Inside the palm shell of a child's prosthetic hand, the back of a partial hand needs a soft lining. Datum: the shell's open rim, below the wrist axis.

- The hand is 50 to 55 mm wide and reaches 50 mm ahead of the wrist.
- The shell's sides are 59 mm apart and upright to 7.1 mm above the rim. Then come a 45 degree flat of 9 mm on each shoulder and a 20.2 mm flat crown at 26.5 mm, all joined by 13 mm radii. This section runs from 15 to 55 mm ahead of the wrist.
- Strap ends lie flush in both shoulders from 16 to 54 mm, held by two flush screw heads a side. The skin must not touch these. Below the shoulders the straps run on down the sides, also sunk in the wall, with their plain backs to the hand.
- Worn for hours with sweat; it must be replaceable.

One hand needs one lining, so 12 a year.

The widest hand leaves 59 − 55 = 4 mm, so the lining is 2 mm thick and just touches a 55 mm hand at both sides.

It is a single rectangle of self-adhesive medical foam, cut flat and rolled into the shell. One piece has no seam against the hand, and a worn one peels out.

It runs from 15 to 55 mm ahead of the wrist, the whole length of the constant section, so it bends in one direction only. That also covers the strap ends and all four screw heads, with 1 mm to spare at each end. Across the shell it starts where one upright side ends, passes over both shoulders and the crown, and stops at the same height on the other side. This takes about 76 mm at mid-thickness. Below that the sides stay free of foam, which keeps the full 59 mm where the hand enters.

The model, in CadQuery:

```python
"""Palm pad."""

import math
import cadquery as cq

ROOM_W, ROOM_H, ROOM_CUT, ROOM_R, SHOULDER = 29.5, 26.5, 14, 13, 45  # half width, height, the flat as a chamfer, its blends, its slope
ROOM_REAR, ROOM_FRONT = 15, 55
PALM_FOAM_T, PALM_PAD_X = 2, (ROOM_REAR, ROOM_FRONT)  # it lines crown and shoulders; below them the hand lies on the straps' plain backs
BLEND_L = ROOM_R * math.tan(math.radians(SHOULDER / 2))  # what each blend takes off the room's leg, flat and crown
LEG_Z, CROWN_W = ROOM_H - ROOM_CUT - BLEND_L, 2 * (ROOM_W - ROOM_CUT - BLEND_L)


def polar(radius, degrees, centre=(0, 0)):
    return centre[0] + radius * math.cos(math.radians(degrees)), centre[1] + radius * math.sin(math.radians(degrees))


# The centres of the lower and upper blends, and the liner's inside radius
low, high = (ROOM_W - ROOM_R, LEG_Z), (CROWN_W / 2, ROOM_H - ROOM_R)
inside_r = ROOM_R - PALM_FOAM_T

# The palm's liner: up over one strap end and its screws, across the crown, and down over the other.
foam = (
    cq.Workplane("YZ")
    .workplane(offset=PALM_PAD_X[0])
    .moveTo(*polar(ROOM_R, 0, low))
    .threePointArc(polar(ROOM_R, SHOULDER / 2, low), polar(ROOM_R, SHOULDER, low))
    .lineTo(*polar(ROOM_R, SHOULDER, high))
    .threePointArc(polar(ROOM_R, (SHOULDER + 90) / 2, high), polar(ROOM_R, 90, high))
    .lineTo(0, ROOM_H)
    .lineTo(0, ROOM_H - PALM_FOAM_T)
    .lineTo(*polar(inside_r, 90, high))
    .threePointArc(polar(inside_r, (SHOULDER + 90) / 2, high), polar(inside_r, SHOULDER, high))
    .lineTo(*polar(inside_r, SHOULDER, low))
    .threePointArc(polar(inside_r, SHOULDER / 2, low), polar(inside_r, 0, low))
    .close()
    .extrude(PALM_PAD_X[1] - PALM_PAD_X[0])
    .mirror("XZ", union=True)
)

result = foam
```
